Design the adapter between a robot's tool flange and its vacuum gripper. The gripper must come off as a unit while the adapter stays on the robot.

Datum is the flange face, z away from the robot. The flange follows ISO 9409-1-25-4-M4: a 31.5 mm outside pilot 2.8 mm high, four M4 threads on a 25 mm circle, on the x and y axes, 7 mm of metal, and a 4 mm pin hole on the same circle at 45° to them, between +x and −y. Behind the flange face the arm's 60 mm nose, which doesn't turn with the flange, ends at z = −3. The gripper begins at z = 16 with a 90 mm ring. It has a 40 mm spigot, 2 mm high, and four M4 screws at (±10, ±24.5) that come from its side and reach 8.5 mm beyond its face. Its air hose and cable leave towards +x at z = 23 and then bend back up to the arm.

Worst bending in motion is 18 N m. It works indoors, in dust. 200 a year.

Two fits that must be true to each other, and a round body: that is turning work, with driven tools for the holes, in 6061, then tumbled.

A rim 2.5 mm high goes round the flange's pilot and ends 0.5 mm short of the nose, and a 40 mm recess, 2.2 mm deep, takes the gripper's spigot. A 4 mm hole, 5 mm deep, holds the pin that fixes the turn.

The four screws to the flange sit in counterbores, their heads 0.5 mm below the gripper's spigot. The gripper therefore covers them and comes off by its own four screws, whose threads are 10 mm deep. An M4 × 16 has 9.5 mm under its head and 6.5 mm in the flange. At 18 N m the most loaded one sees 4 × 18 / (4 × 0.025) = 720 N, well under its preload.

The body is a plain disc, 62 mm round. A tab out to x = 60 would hold nothing, would crowd the hose and cable where they bend upward, and would strike the robot's forearm in the last 16° of the wrist's upward swing. The disc passes the forearm with over 3 mm to spare, so with the gripper off the wrist has its whole swing. With the gripper on, its fittings for hose and cable would strike in about the last 5°, and the hose and cable need room to bend beyond them, so the controller must still keep the wrist short of the last 16°. At the end of the downward swing the gripper's 90 mm ring would strike the forearm in about the last 2.5°, so there the controller must keep the wrist short of the last 5°.

The part in CadQuery (millimetres):

```python
"""Tool plate. The origin lies on the flange face, but z points towards the robot and y is reversed with it: the gripper begins at z = -16."""

import math
import cadquery as cq

HAND = 80
LEAD = 0.5
PITCH = 0.7
CLEAR = 4.5
CORE = 3.3
DRILL_POINT = 140
FLANGE_PILOT = 31.5
FLANGE_CIRCLE = 25
FLANGE_PIN = 4
TOOL_PLATE, TOOL_PLATE_END = 62, -96
GRIPPER_SCREWS = [(x, y) for x in (-10, 10) for y in (-24.5, 24.5)]
NECK_RING_PILOT = 40


def turned(profile):
    """A solid of revolution about z from (radius, z) corners."""
    return cq.Workplane("XZ").polyline(profile).close().revolve(360, (0, 0), (0, 1))


def point(d):
    return d / 2 / math.tan(math.radians(DRILL_POINT / 2))


PLATE_THICK = -TOOL_PLATE_END - HAND
RIM = 2.5
RING_FLOOR = -PLATE_THICK + 2.2
HEAD_SEAT = -PLATE_THICK + 6.5

# plain round, so that it clears the forearm; each recess has a lead-in
plate = turned([
    (0, 0),
    (FLANGE_PILOT / 2, 0),
    (FLANGE_PILOT / 2, RIM - LEAD),
    (FLANGE_PILOT / 2 + LEAD, RIM),
    (TOOL_PLATE / 2, RIM),
    (TOOL_PLATE / 2, -PLATE_THICK),
    (NECK_RING_PILOT / 2 + LEAD, -PLATE_THICK),
    (NECK_RING_PILOT / 2, -PLATE_THICK + LEAD),
    (NECK_RING_PILOT / 2, RING_FLOOR),
    (0, RING_FLOOR),
])

# the tool's pin: a reamed hole with its drill's point below
pin_depth = 5
pin_drill = FLANGE_PIN - 0.2
pin_hole = turned([
    (0, 0.5),
    (FLANGE_PIN / 2, 0.5),
    (FLANGE_PIN / 2, -pin_depth),
    (pin_drill / 2, -pin_depth),
    (pin_drill / 2, -pin_depth - 1),
    (0, -pin_depth - 1 - point(pin_drill)),
])
pin_at = FLANGE_CIRCLE / 2 * math.sqrt(0.5)
plate = plate.cut(pin_hole.translate((pin_at, pin_at, 0)))

# flange screws, with their heads sunk from the gripper's side
heads = (
    cq.Workplane("XY", origin=(0, 0, HEAD_SEAT))
    .polarArray(FLANGE_CIRCLE / 2, 0, 360, 4)
    .circle(7.6 / 2)
    .extrude(-5)
)
shanks = (
    cq.Workplane("XY", origin=(0, 0, HEAD_SEAT - 0.5))
    .polarArray(FLANGE_CIRCLE / 2, 0, 360, 4)
    .circle(CLEAR / 2)
    .extrude(-HEAD_SEAT + 1)
)
plate = plate.cut(heads).cut(shanks)

# tapped holes for the gripper
tap, tap_depth = 4, 10
drill_depth = tap_depth + 3 * PITCH
tapped_hole = turned([
    (0, -0.5),
    (tap / 2, -0.5),
    (tap / 2, tap_depth),
    (CORE / 2, tap_depth),
    (CORE / 2, drill_depth),
    (0, drill_depth + point(CORE)),
])
for x, y in GRIPPER_SCREWS:
    plate = plate.cut(tapped_hole.translate((x, y, -PLATE_THICK)))

result = plate
```
